On top of a laboratory instrument, an upright post steadies a stain bottle, and because live parts lie under the deck there, the post must be carried from the rear wall. Taking the deck's surface and the wall's outer face as datum, the wall has four M4 nuts 14 and 31 mm below the deck, 19 either side of the centre line. The post's rear face is 117 in front of the wall, with two M4 screws on that line, 39 and 49 above the deck. A hand may lean on the post with 100 N, 125 in front of the wall, or pull sideways with 35 N on a tube above the post, 224 above the deck. Spilled stain and weak acid reach the part, of which 80 are made a year.

The load hangs far in front of its fixing, so bending at the wall decides the section. A strip of 3 mm S355 is laser-cut and folded twice: up the wall, over the deck and down behind the post. Powder coating keeps spills off the steel.

The foot is 52 mm wide. At the upper screws, two 4.5 mm holes leave 43. There 100 N at 126.5 mm gives 12,650 / (43 × 3² / 6) = 196 MPa, a little over half of the yield strength.

Toward the post the moment falls, so the strip narrows to 28 mm. The sideways tug twists it there with 35 × 160 = 5600 N mm, about 67 MPa. The top starts 57 mm above the deck and rises by 4°, which leaves 54 mm of clear height for hands and cloths underneath, and 33 below the tip.

The part in build123d (millimetres):

```python
"""Arm. x = 0 is the wall's outer face, y = 0 the arm's centre line and z = 0 the bench, 138 below the deck's surface."""

from math import radians, tan
from build123d import *

ARM_Y, ARM_T, ARM_W, ARM_TIP_W, ARM_Z0, ARM_Z1, ARM_RISE, ARM_TIP_Z = -98, 3, 52, 28, 101, 195, 4, 171
ARM_SCREWS = [(ARM_Y + y, z) for y in (-19, 19) for z in (107, 124)]
POST_X = 125
POST_L = 16
POST_SCREWS_Z = (177, 187)
CLEAR = {3: 3.4, 4: 4.5, 8: 8.4}
BASE = (Align.CENTER, Align.CENTER, Align.MIN)
CUT = Mode.SUBTRACT
REAR = Rot(0, -90, 0)


def outline(points, radii=()):
    """A closed polygon; radii rounds its corners, in order."""
    with BuildSketch() as sketch:
        area = sum(a[0] * b[1] - a[1] * b[0] for a, b in zip(points, [*points[1:], points[0]]))
        Polygon(*(points if area > 0 else points[::-1]), align=None)
        for point, radius in zip(points, radii):
            if radius:
                fillet(sketch.vertices().sort_by_distance((*point, 0))[0], radius)
    return sketch.sketch


def strip(line, thickness, radius):
    """Section of a bent strip that lies to the left of line, with that inside radius."""
    line = [Vector(*p) for p in line]
    ways = [(b - a).normalized() for a, b in zip(line, line[1:])]
    inner, near, far = [], [], []
    for point, before, after in zip(line, [ways[0], *ways], [*ways, ways[-1]]):
        side = Vector(0, 0, 1).cross(before + after) * (thickness / (1 + before.dot(after)))
        inner.append(point + side)
        turn = before.cross(after).Z
        near.append(0 if abs(turn) < 1e-9 else radius + thickness * (turn > 0))
        far.append(0 if abs(turn) < 1e-9 else radius + thickness * (turn < 0))
    return outline([(p.X, p.Y) for p in line + inner[::-1]], near + far[::-1])


ARM_TIP_X = POST_X - POST_L / 2

tip_top = ARM_Z1 + (ARM_TIP_X + ARM_T) * tan(radians(ARM_RISE))
plan = [(-10, ARM_W / 2), (12, ARM_W / 2), (ARM_TIP_X - 14, ARM_TIP_W / 2), (POST_X, ARM_TIP_W / 2)]
with BuildPart() as arm:
    extrude(Plane.XZ * strip([(ARM_TIP_X, ARM_TIP_Z), (ARM_TIP_X, tip_top), (-ARM_T, ARM_Z1), (-ARM_T, ARM_Z0)], ARM_T, 4), ARM_W / 2, both=True)
    extrude(outline(plan + [(x, -y) for x, y in plan[::-1]]), 2 * ARM_Z1, mode=Mode.INTERSECT)
    with Locations(*[Pos(0, y - ARM_Y, z) * REAR for y, z in ARM_SCREWS], *[Pos(ARM_TIP_X, 0, z) * REAR for z in POST_SCREWS_Z]):
        Cylinder(CLEAR[4] / 2, ARM_T, align=BASE, mode=CUT)

result = arm.part
```
